Design the larger piston of a two-piston gripper, with its hollow rod. A second rod passes through it. Datum: the rod's front end, z rearward, piston forward.

- Two bushes of 32.00 mm bore guide it, at z = 0.2 to 7.2 and 31.2 to 38.2. A rod seal lies between them, and the rod enters from the rear.
- Two opposite lever ends, 5.9 mm across, engage at z = 10.5, 14 mm from the axis. Their tips are cut flat and come no nearer the axis than 12.5 mm.
- Cylinder: 50 mm bore, widening to 51 mm ahead of z = 42.5, where the piston seal must not run; stops at z = 38.675 and 51.025; stroke 2.35 mm. Air enters at the outer edge.
- Inner rod: 17.94 mm, in a bush 21.06 mm outside and 6 mm long at the front end, with a seal of 2.5 mm cord. The piston seal has the same cord.

Air at 3 to 7 bar, unoiled. It pushes with up to 1196 N and pulls with 811 N, and one lever may take it all. Keep it light. 300 a year.

Rod and piston share one axis, so I turn them in one piece from stainless 420, which saves a joint and its seal. The rod is induction-hardened and ground to 31.97 mm, for 0.03 mm of play in its bushes.

A 6 mm groove behind a 7.5 mm head takes the levers. Its floor of 24.5 mm leaves 3 mm of wall over the inner bore. With all 811 N on one lever, tension and bending there come to about 15 MPa. The groove's rear edge is a 20° ramp, because it has to pass the rod seal in assembly.

The stops leave 12.35 mm, less the stroke: a 10 mm piston. Its rim is 49.6 mm and touches nothing; only the seal does. The stop faces end at 40 mm, so air reaches 707 mm² at once, and 3 bar starts it with 212 N.

A dish of 36 by 5 mm in the rear face and a 24 mm recess inside the rod take out mass. The recess also holds grease.

The model, in FreeCAD:

```python
"""Piston A."""

import math
import FreeCAD as App
import Part
from FreeCAD import Vector

PLATE_T = 18
HOUSING_L = 36
MIDDLE_L = 32
EDGE, LEAD = 0.3, 0.5  # broken edges, lead-in chamfers
Z_HOUSING = PLATE_T
Z_MIDDLE = Z_HOUSING + HOUSING_L
TRAVEL = {"A": 5, "B": 4.5}  # of each jaw
PIVOT_Z = {"A": 40, "B": 23}
PIN_PLAY = 0.04
IN_ARM = {"A": 15, "B": 16}
TIP_Z = 5  # where the levers bear in the jaws
GROOVE_W, GROOVE_FILLET, TIP_PLAY = 6, 0.5, 0.1
OUT_ARM = {k: PIVOT_Z[k] - TIP_Z for k in "AB"}
RATIO = {k: OUT_ARM[k] / IN_ARM[k] for k in "AB"}
LOST = {k: (TIP_PLAY + PIN_PLAY) * (1 + RATIO[k]) for k in "AB"}  # what the play at heel, pin and toe costs a jaw
STROKE = {k: math.ceil(20 * (TRAVEL[k] + LOST[k]) / RATIO[k]) / 20 for k in "AB"}  # 2.35 and 4.3
BORE = {"A": 50, "B": 32}
ROD = {"A": 32, "B": 18}
RUN = {"A": 0.03, "B": 0.06}  # of each rod in its bushes, on diameter
FREE = 0.4
SPIGOT_L = {"A": 13, "B": 6}
PISTON_L, RIM_RELIEF = 10, 1.5
STOP_D = {"A": 40, "B": 22}  # the pistons' stop faces: narrow, so that 3 bar lifts them off
HEAD_L = {"A": 7.5, "B": 4}  # the collar ahead of the groove; that of rod A is its front journal
GROOVE_D = {"A": 24.5, "B": 8.5}
DISH_D, DISH_DEPTH = 36, 5  # lightens piston A
RECESS_D, RECESS_L, RECESS_Z = 24, 19, 27  # lightens rod A ahead of its inner seal, and holds grease
UNDERCUT_W, UNDERCUT_DEPTH = 1.2, 0.3  # grinding relief of rod A
HOUSING_END, MIDDLE_END = HOUSING_L + SPIGOT_L["A"], MIDDLE_L + SPIGOT_L["B"]
Z_PISTON = {"A": Z_HOUSING + HOUSING_END, "B": Z_MIDDLE + MIDDLE_END}
Z_ROD = {k: PIVOT_Z[k] - STROKE[k] / 2 - GROOVE_W / 2 - HEAD_L[k] for k in "AB"}
ROD_L = {k: Z_PISTON[k] - Z_ROD[k] for k in "AB"}
BUSH_D = {"A": 35, "B": 21}  # of the seats
BUSH_L = {"A": 7, "B": 6}
SLIDING = (2.5, 2.2, 3.3)
SEAL_LEAD = (0.5, 1.4)  # 20 degree lead-in, across and along
PISTON_SEAL_Z = 5.5
INNER_SEAL_Z = ROD_L["A"] + 1  # between the two rods


def chamfered(corners):
    """A half section's points. A corner is (r, z), (r, z, chamfer) or (r, z, (across, along))."""
    points = []
    for i, (r, z, *size) in enumerate(corners):
        if not size:
            points.append((r, z))
            continue
        across, along = size[0] if isinstance(size[0], tuple) else (size[0], size[0])
        for r1, z1, *_ in (corners[i - 1], corners[(i + 1) % len(corners)]):
            points.append((r + math.copysign(across, r1 - r), z) if abs(z1 - z) < 1e-6 else (r, z + math.copysign(along, z1 - z)))
    return points


def half_section(corners):
    points = [Vector(r, 0, z) for r, z in chamfered(corners)]
    return Part.Face(Part.makePolygon(points + points[:1]))


def revolved(section):
    return section.revolve(Vector(0, 0, 0), Vector(0, 0, 1), 360)


def ring_groove(d0, d1, z, width):
    """The half section of a groove between two diameters, centred on z."""
    return half_section([(d0 / 2, z - width / 2), (d1 / 2, z - width / 2), (d1 / 2, z + width / 2), (d0 / 2, z + width / 2)])


def piston_groove(bore, z, ring):
    return ring_groove(bore - 2 * ring[1], bore, z, ring[2])


def rod_groove(rod, z, ring):
    return ring_groove(rod, rod + 2 * ring[1], z, ring[2])


SEAT_R = {k: BUSH_D[k] / 2 for k in "AB"}
FREE_R = {k: (ROD[k] + FREE) / 2 for k in "AB"}


def piston_rim(pair, z):
    """The outside of a piston that begins at z: a stop face each side, and the rim relieved to let the air in."""
    stop, rim = STOP_D[pair] / 2, (BORE[pair] - FREE) / 2
    return [(stop, z, EDGE), (stop, z + RIM_RELIEF), (rim, z + RIM_RELIEF, EDGE), (rim, z + PISTON_L - RIM_RELIEF, EDGE), (stop, z + PISTON_L - RIM_RELIEF), (stop, z + PISTON_L, EDGE)]


ROD_R = {k: (ROD[k] - RUN[k]) / 2 for k in "AB"}
PISTON_A_OUT = [(ROD_R["A"], 0, SEAL_LEAD), (ROD_R["A"], ROD_L["A"]), *piston_rim("A", ROD_L["A"])]
PISTON_A_END = ROD_L["A"] + PISTON_L
PISTON_A_IN = [(DISH_D / 2, PISTON_A_END, EDGE), (DISH_D / 2, PISTON_A_END - DISH_DEPTH), (FREE_R["B"], PISTON_A_END - DISH_DEPTH, EDGE),
               (FREE_R["B"], BUSH_L["B"]), (SEAT_R["B"], BUSH_L["B"]), (SEAT_R["B"], 0, LEAD)]
GROOVE_LEAD = {"A": SEAL_LEAD, "B": (EDGE, EDGE)}  # the rear edge of rod A's groove passes the rod seal


def lever_groove(pair):
    """The groove that takes two levers' heels."""
    rod, root, z0, z1, (across, along) = ROD_R[pair], GROOVE_D[pair] / 2, HEAD_L[pair], HEAD_L[pair] + GROOVE_W, GROOVE_LEAD[pair]
    f = GROOVE_FILLET
    m = f * (1 - math.sqrt(0.5))  # from the corner to the middle of its fillet, along each side
    rear, rear_root = Vector(root + f, 0, z1), Vector(root, 0, z1 - f)
    front_root, front = Vector(root, 0, z0 + f), Vector(root + f, 0, z0)
    outside = Part.makePolygon([
        front, Vector(rod - EDGE, 0, z0), Vector(rod, 0, z0 - EDGE), Vector(rod + 1, 0, z0 - EDGE),
        Vector(rod + 1, 0, z1 + along), Vector(rod, 0, z1 + along), Vector(rod - across, 0, z1), rear,
    ])
    return Part.Face(Part.Wire(outside.Edges + [
        Part.Arc(rear, Vector(root + m, 0, z1 - m), rear_root).toShape(),
        Part.LineSegment(rear_root, front_root).toShape(),
        Part.Arc(front_root, Vector(root + m, 0, z0 + m), front).toShape(),
    ]))


piston = revolved(half_section(PISTON_A_OUT + PISTON_A_IN))
for groove in (
    lever_groove("A"),
    ring_groove(ROD["A"] - 2 * UNDERCUT_DEPTH, ROD["A"], ROD_L["A"] - UNDERCUT_W / 2, UNDERCUT_W),
    piston_groove(BORE["A"], ROD_L["A"] + PISTON_SEAL_Z, SLIDING),
    rod_groove(ROD["B"], INNER_SEAL_Z, SLIDING),
    ring_groove(ROD["B"], RECESS_D, RECESS_Z, RECESS_L),
):
    piston = piston.cut(revolved(groove))

result = piston.removeSplitter()
Part.show(result)
```
